At the top of the robot's torso one piece ties four uprights together and carries the neck. Use x from the centreline and y rearward from the wheel axle.

The uprights are 20 mm square with M5 end threads, at x ±62, y 45 and 205. The neck's foot, 82 × 96, stands on top, centred at (0, 150). It has a 32 mm cable bore and 5.5 mm holes on a 95 circle at 45°. The torso's shells rest on top too, with 4.5 mm holes at x ±51, y 65 and 185. All of these are screwed from above, after the space below is filled with electronics. A 3 mm cable to the stop button must rise near (0, 92).

Room inside the shells: x ±74, y −30 to 222. The head and neck weigh 35 N, and a push of 40 N may act 434 mm above the plate. Forty a year, for indoor use.

Because nobody can hold a nut below, the plate itself must carry the threads. That asks for thickness: 6.35 mm gives M5 nearly eight turns. I cut it by laser from 6061-T6, drill and tap it, and leave it bare, since the torso hides it.

The push gives 40 × 434 = 17 N m. The foot's bolts lie 67 mm apart, so each pair pulls with about 260 N, or 130 N a bolt. Bending in the plate comes to roughly 10 MPa. Strength is ample, and the thickness mainly keeps the neck from swaying.

The outline is 146 × 182 mm, 11 mm beyond the uprights' screw holes each way. Four M5 and four M4 threads serve the foot and the shells; the uprights get 5.5 mm clearance holes. A 32 mm hole continues the neck's bore. The stop button's cable has a 40 × 14 slot with rounded corners for a grommet strip.

The part in build123d (millimetres):

```python
"""Neck plate."""

import math
from build123d import *

NECK_Y = 150  # pan axis, behind the axle
CLEAR = {3: 3.4, 4: 4.5, 5: 5.5, 6: 6.6, 8: 9}  # clearance holes
NECK_PLATE_T = 6.35
Z = Vector(0, 0, 1)
SIDES = (-1, 1)
CUT = Mode.SUBTRACT
ON_FLOOR = (Align.CENTER, Align.CENTER, Align.MIN)


def grid(dx, dy, x=0, y=0):
    return [(x + i * dx / 2, y + j * dy / 2) for j in SIDES for i in SIDES]


def circle_of(diameter, count, start=0):
    return [polar(diameter / 2, start + 360 * k / count) for k in range(count)]


def polar(radius, angle):
    return radius * math.cos(math.radians(angle)), radius * math.sin(math.radians(angle))


def both_sides(points):
    return [(side * p[0], *p[1:]) for side in SIDES for p in points]


def at_z(points, z):
    return [(x, y, z) for x, y in points]


def facing(point, way):
    """A place whose z axis points the given way."""
    return Location(Plane(point, z_dir=way))


def outline(plane, points, radius=0):
    """A polygon as a sketch, with rounded corners if a radius is given."""
    with BuildSketch(plane) as sketch:
        with BuildLine():
            Polyline(*points, close=True)
        make_face()
        if radius:
            fillet(sketch.vertices(), radius)
    return sketch.sketch


def prism(plane, points, start, end, mode=Mode.ADD, radius=0):
    extrude(outline(plane.offset(start), points, radius), amount=end - start, dir=plane.z_dir, mode=mode)


def pad(w, l, start, end, radius=0, at=(0, 0), plane=Plane.XY, mode=Mode.ADD):
    a, b, c, d = grid(w, l, *at)
    prism(plane, [a, b, d, c], start, end, mode, radius)


def bosses(points, way, diameter, length, mode=Mode.ADD):
    with Locations(*[facing(p, way) for p in points]):
        Cylinder(diameter / 2, length, align=ON_FLOOR, mode=mode)


def holes(points, way, diameter, depth):
    bosses(points, way, diameter, depth, CUT)


UPRIGHT_X, UPRIGHT_Y = 62, (45, 205)
UPRIGHTS = both_sides([(UPRIGHT_X, y) for y in UPRIGHT_Y])
TORSO_Y = sum(UPRIGHT_Y) / 2
NECK_PLATE = (146, 182)
NECK_PLATE_SLOTS = [(40, 14, (0, 92))]
TORSO_SCREWS = grid(102, 120, 0, TORSO_Y)
FOOT_BORE = 32
FOOT_BOLTS = circle_of(95, 4, 45)


def slot_radius(w, l):
    return min(w, l, 16) / 2 - 0.5


def slots(windows, thickness):
    for w, l, middle in windows:
        pad(w, l, 0, thickness, slot_radius(w, l), middle, mode=CUT)


def through(points, diameter, thickness):
    holes(at_z(points, 0), Z, diameter, thickness)


NECK_PLATE_TAPS = {4: TORSO_SCREWS, 5: [(x, NECK_Y + y) for x, y in FOOT_BOLTS]}

with BuildPart() as plate:
    pad(*NECK_PLATE, 0, NECK_PLATE_T, 4, (0, TORSO_Y))
    slots(NECK_PLATE_SLOTS, NECK_PLATE_T)
    through([(0, NECK_Y)], FOOT_BORE, NECK_PLATE_T)
    through(UPRIGHTS, CLEAR[5], NECK_PLATE_T)
    for size, points in NECK_PLATE_TAPS.items():
        through(points, size, NECK_PLATE_T)

result = plate.part
```
